- Body of the charging socket on a battery rover's deck; it guides the plug and insulates the contacts.
- Datum: the deck's top face, on the socket's axis, z up.
- Deck: aluminium, 1.9 mm thick, with a round 12.2 mm hole.
- Plug: barrel 5.5 mm outside, 2.5 inside, entering from above.
- Contacts: a 2.45 mm centre pin rising from z = −8 to 1, and three solder tags, 2.2 × 0.4 mm, leaving at z = −14, at y = −4, 0 and 4.
- An M12 × 1 nut, 4.3 thick, pulls up from below.
- Supply 12.6 V, 2 A. Plugged by hand daily, indoors.
- Room: radius 20 above the deck, up to a height of 26, and 9.5 below it. From a height of 41.5 up, the edge of a side sheet stands 8.5 from the axis.
- 1,000 a year.

The body must insulate, guide the plug and take a nut's pull, so it is moulded in glass-filled PA6.

A 13.8 mm flange, 2 mm thick, covers the 12.2 mm hole with 0.8 mm to spare all round and takes the push of the plug. Its upper edge is chamfered by 0.5 mm. Below it, an M12 shank runs 14 mm down: 1.9 for the deck, 4.3 for the nut, 1.8 more down to the bore's floor, and 6 for the floor itself, which has to hold the contacts.

The bore is 6.3 mm wide, 0.8 more than the barrel, and 10 mm deep from the flange's top. Its floor is at z = −8, where the pin starts. The pin ends 1 mm below the rim, so it can't be bent by a knock. The shank has two flats 11 mm apart; the wall there is still 2.35 mm, except at the contacts' slots.

The floor is open for the contacts: through 6 mm of solid plastic, neither the pin nor a spring for the barrel could reach its tag. On the axis it has a 2.4 mm hole, into which the pin's root is pressed. Two slots take the outer tags and their springs. They are 2.3 mm wide, lie from 2.9 to 4.25 mm from the axis toward each flat, and run from the shank's end up to z = −3, so that they open into the lowest 5 mm of the bore, where the springs meet the barrel. The slots leave about 1 mm of wall outside them, down to the thread's root.

Two things are asked of the contacts' designer. The pin needs a root that runs on down to z = −14, with a straight knurl 2.5 mm across on a core of 2.3. A plain root of 2.45 mm would stretch the hole by 0.05 / 2.4 = 2%, too near the 3% or so at which dry glass-filled PA6 breaks; the knurl bites in instead. Within the floor, the outer tags need barbs, 2.5 mm across, that bite into the slots' sides, or the plug would push them out below.

The part in CadQuery (millimetres):

```python
"""Charge socket."""

import cadquery as cq

body = (
    cq.Workplane("XY")
    .circle(6)
    .extrude(-14)
    .intersect(cq.Workplane("XY").box(12, 11, 28))
    .union(cq.Workplane("XY").circle(6.9).extrude(2))
    .faces(">Z")
    .edges()
    .chamfer(0.5)
)

# the plug's bore
body = body.faces(">Z").workplane(origin=(0, 0, 0)).hole(6.3, 10)

# through the floor; the pin's knurled root is pressed in
body = body.faces(">Z").workplane(origin=(0, 0, 0)).hole(2.4)

# slots for the outer tags and their springs, open to the bore
slots = (
    cq.Workplane("XY", origin=(0, 0, -14))
    .pushPoints([(0, -3.575), (0, 3.575)])
    .rect(2.3, 1.35)
    .extrude(11)
)

result = body.cut(slots)
```
